Bare battery contacts at up to 12.6 V hang 4.8 mm above a drone's equipment tray. The tray may be replaced by a conductive one, so it needs an insulating cover. Distances run forward from the middle of the tray's rear edge.

- The tray is 50 mm wide here, with 3 mm rear corners.
- Bare contacts lie up to 38 mm forward.
- Windows of 27 × 10 mm, centred at 16 and 35.5 mm, must be closed.
- A screw head of 4.5 mm diameter stands at 5.5 mm and must stay accessible. Two more stand at 49 mm, 19 mm either side.
- A 16 mm strap is pulled over the cover at 33 mm.
- At least 4 mm must remain between cover and contacts.
- 500 a year.

Self-adhesive PET film insulates and needs no fasteners near live contacts. At 0.5 mm it spans the 10 mm windows and leaves 4.3 mm under the contacts; the fabric strap takes 1 mm of that where it crosses.

The sheet is as wide as the tray, 50 mm, with the same 3 mm corners, so the rear edges line up when it is stuck down. Its 44 mm length reaches 6 mm past the last bare contact and stops 2.7 mm short of the front screw heads. A 5 mm hole clears the rear head, so that screw comes out without peeling the film.

The outline is flat with one hole, which a steel-rule die cuts in one stroke.

The model, in CadQuery:

```python
"""Insulating sheet. Clear film, stuck on the tray; its rear edge lies at y = 0."""

import cadquery as cq

TRAY_BACK = -2
TRAY_NECK_W = 50
TRAY_BACK_R = 3
TRAY_REAR_SCREW_Y = -7.5  # under the power board's centre hole, away from all that is live
GUARD_L, GUARD_T, GUARD_HOLE = 44, 0.5, 5  # insulating sheet between tray and power board

sheet = (
    cq.Workplane("XY")
    .box(TRAY_NECK_W, GUARD_L, GUARD_T, centered=(True, False, False))
    .translate((0, -GUARD_L, 0))
    .edges("|Z")
    .fillet(TRAY_BACK_R)
    .cut(
        cq.Workplane("XY")
        .center(0, TRAY_REAR_SCREW_Y - TRAY_BACK)
        .circle(GUARD_HOLE / 2)
        .extrude(GUARD_T)
    )
)

result = sheet
```
